At each corner of a drone's battery box, a post ties thin upright panels to a 2 mm floor. With its foot on the floor as datum, the side panel is 120 mm high and is screwed on at heights of 16 and 101 mm, and at the two rear corners the back panel, at right angles to it, at 27 and 110 mm; one M3 screw comes up through the floor on the post's axis, and all panel screws are M3 x 6. Packs leaning on the panels push each post sideways with about 18 N at mid-height. One pattern should serve all four corners, left and right, for a total of 800 a year.

The post is a straight length with threads from two sides, so I saw it from 6.35 mm square aluminium bar and drill it in a jig. At 120 mm it is as high as the panels.

Bent by 18 N at 60 mm, it is weakest at the lowest panel hole, 44 mm below the load: 792 N mm / 22.5 mm³, or about 35 MPa. Strength doesn't set the size. The threads do: an M3 hole leaves 1.7 mm of metal on each side.

The panel holes are tapped right through. Either face can then take a screw, and the same post fits left and right corners. The two directions never cross, because their heights differ by at least 9 mm. The foot has 7.5 mm of thread in a 9 mm hole, which ends 5.5 mm below the lowest cross hole.

The model, in CadQuery:

```python
"""Box post."""

import cadquery as cq

M3 = 3
M3_CORE = 2.5
THREAD_DEPTH, CORE_DEPTH = 7.5, 9  # blind M3 holes
BOX_H = 120
BOX_POST = 6.35  # 1/4 inch square bar
BOX_BACK_SCREWS, BOX_SIDE_SCREWS = (27, 110), (16, 101)  # heights above the floor


def blind_thread(d=M3, core=M3_CORE, depth=THREAD_DEPTH, core_depth=CORE_DEPTH):
    """A blind tapped hole, up from the origin."""
    thread = cq.Workplane("XY").circle(d / 2).extrude(depth)
    return thread.union(cq.Workplane("XY").circle(core / 2).extrude(core_depth))


back_holes = (
    cq.Workplane("YZ")
    .pushPoints([(0, h) for h in BOX_BACK_SCREWS])
    .circle(M3 / 2)
    .extrude(BOX_POST, both=True)
)
side_holes = (
    cq.Workplane("XZ")
    .pushPoints([(0, h) for h in BOX_SIDE_SCREWS])
    .circle(M3 / 2)
    .extrude(BOX_POST, both=True)
)

post = (
    cq.Workplane("XY")
    .box(BOX_POST, BOX_POST, BOX_H, centered=(True, True, False))
    .cut(back_holes)
    .cut(side_holes)
    .cut(blind_thread())
)

result = post
```
